A carriage reaches up through a slot of 1,000 x 21 mm in a machine's deck, and this cover must keep spilled buffer out of it wherever the carriage stands. Taking the slot's middle and the deck's top as datum, a rubber lip 3 high surrounds the slot, 1,004 x 25 outside; end seats at x ±582, 14 long, lie 7.5 up and take M3 screws at y ±8. The carriage's middle travels from x −271 to 294, and the cover passes through its tunnel, 44 wide and from 6.5 to 11.5 up, where plastic pads 189 either side of the middle rise to 7.3; hands may press the cover onto the lip, and sixty are needed a year.

The cover has to pass through the carriage, so it is a flat strip held only at its ends: 1,178 long and 40 wide. That leaves 2 mm a side in the tunnel and overhangs the lip by 7.5.

Sag sets the thickness. The longest free length, from a seat to the nearer pad, is about 680 mm. With the end held flat and the pad taken as a hinge, a 1.5 mm strip sags at most wL⁴/185EI, about 2.5 mm, and stays off the lip 4.5 below. At 1.0 mm that sum gives 5.6. The strip runs on over the pad to the other seat, which holds the sag to about 3.4, but that leaves only 1.1 for a strip that is never quite flat.

A hand pressing at the slot's end bends the strip 4.5 mm only 73 from the seat. The lip runs on under it along both sides of the slot and holds it level there, so the stress is 3Etδ/L², about 730 MPa, which would leave soft stainless bent. Full-hard 301, which yields at about 965, comes back.

It is laser-cut, with two 3.4 mm holes at each end and R3 corners. Polishing rounds the edges, since hands touch them.

The model, in FreeCAD:

```python
"""Slot cover. Roofs the slot and its lip. It runs through the carriage's tunnel; it is spring hard, so a hand can press it onto the lip. z = 0 is its underside, 7.5 above the deck's top."""

import FreeCAD as App
import Part
from FreeCAD import Vector

SHEET = 1.5
END_X = 582
STRIP_SCREW_YS = (-8, 8)
RAIL_Y = 88
STRIP_L = 1178
STRIP_W = 40
CLEAR = {3: 3.4, 4: 4.5, 5: 5.5}


def about(centres, offsets):
    return [(x + u, y + v) for x, y in centres for u, v in offsets]


def cut_holes(shape, points, d):
    return shape.cut([Part.makeCylinder(d / 2, SHEET + 2, Vector(x, y, -1)) for x, y in points])


END_BLOCKS = [(u * END_X, RAIL_Y) for u in (-1, 1)]
STRIP_SCREWS = about(END_BLOCKS, [(0, y) for y in STRIP_SCREW_YS])

strip = Part.makeBox(STRIP_L, STRIP_W, SHEET, Vector(-STRIP_L / 2, -STRIP_W / 2, 0))
strip = strip.makeFillet(3, [e for e in strip.Edges if e.BoundBox.ZLength > SHEET / 2])
strip = cut_holes(strip, [(x, y - RAIL_Y) for x, y in STRIP_SCREWS], CLEAR[3])

result = strip
Part.show(result)
```
